A survey drone carries its satellite antenna above the roof, under a cover that keeps rain and fingers off it. Heights are from the top face of the receiver's board, on the antenna's axis.

- Antenna: 26 mm across, top at 28.4 mm. Nothing may weaken its signal.
- Fixing: four 2.2 mm thread-forming screws, heads 4.2 mm across, on 34 x 39 mm, through the board into posts.
- Roof: lowered over the cover afterwards. Its round opening is 47.6 mm wide, with its upper edge at 5 mm; a collar beneath it reaches down to 3.3 mm.
- Seal: an O-ring of 45 mm bore and 1.5 mm cord closes the gap to the roof, centred at 4.3 mm. It must stay in place while the roof comes down.
- Use: outdoors, drizzle, handling knocks.
- Quantity: 1,000 a year.

The signal rules out metal, and a thin closed dome with a flange suits injection moulding. PC-ABS takes the knocks.

The wall is 1.2 mm in the dome. The foot is thicker, up to 2.1 mm just under the O-ring's ledge, where the roof hides any sink mark. The dome tapers from 43.8 to 41 mm, which gives nearly 3 degrees of draft, and its inner roof lies at 33.8 mm, 5.4 mm above the antenna.

The O-ring sits on a 45 mm seat. The gap to the roof's opening is (47.6 - 45) / 2 = 1.3 mm, so the 1.5 mm cord is squeezed by 0.2 mm, or 13%. A ledge at 3.55 mm holds the ring up while the roof slides over it.

The flange, 40 x 45 mm and 1.2 mm thick, stays under the roof. Its four 2.4 mm holes lie at the corners, 25.9 mm from the axis, where the screw heads just clear the round body. The mould parts under the flange.

The model, in CadQuery:

```python
"""Antenna cap."""

import cadquery as cq

WALL = 1.2  # covers
CLEAR = {1.6: 1.8, 2: 2.2, 2.2: 2.4, 2.5: 2.7}  # clearance hole for each screw size
ROOF_Z = 144.3
CAP_TOP = 174.3
CAP_D = (43.8, 41)
CAP_FLARE_D = 46.2
CAP_FLANGE_Z = 139.3
CAP_PITCH = (34, 39)
CAP_SEAL = (45, 1.5)  # O-ring that keeps rain out of the gap round the cap


def spin(*corners):
    """Revolves corners (radius, z, corner radius) about z."""
    points = [(c[0], c[1]) for c in corners]
    profile = cq.Sketch().polygon(points + points[:1])
    for u, v, *r in corners:
        if r:
            profile = profile.reset().vertices(cq.selectors.NearestToPointSelector((u, v, 0))).fillet(r[0])
    return cq.Workplane("XZ").placeSketch(profile.reset()).revolve(360, (0, 0, 0), (0, 1, 0))


SEAL_Z = ROOF_Z - CAP_FLANGE_Z - WALL / 2 - 0.1

rise, (low, high), seat = CAP_TOP - CAP_FLANGE_Z, CAP_D, CAP_SEAL[0] / 2
flare_z, ledge = ROOF_Z - CAP_FLANGE_Z, SEAL_Z - CAP_SEAL[1] / 2

outside = spin(
    (0, 0),
    (CAP_FLARE_D / 2 + 0.3, 0),
    (CAP_FLARE_D / 2 + 0.2, ledge),
    (seat + 0.02, ledge),
    (seat, flare_z, 1),
    (low / 2, flare_z + 2, 5),
    (high / 2, rise, 1.8),
    (0, rise),
)
flange = (
    cq.Workplane("XY")
    .rect(CAP_PITCH[0] + 6, CAP_PITCH[1] + 6)
    .extrude(WALL)
    .edges("|Z")
    .fillet(3)
    .faces(">Z")
    .workplane(origin=(0, 0, WALL))
    .rarray(*CAP_PITCH, 2, 2)
    .hole(CLEAR[2.2])
)
inside = spin(
    (0, 0),
    (CAP_FLARE_D / 2 - WALL, 0),
    (seat - WALL, ledge - 0.5, 3),
    (low / 2 - WALL, flare_z + 1.5, 6),
    (high / 2 - WALL, rise - WALL, 0.6),
    (0, rise - WALL),
)

result = outside.union(flange).cut(inside)
```
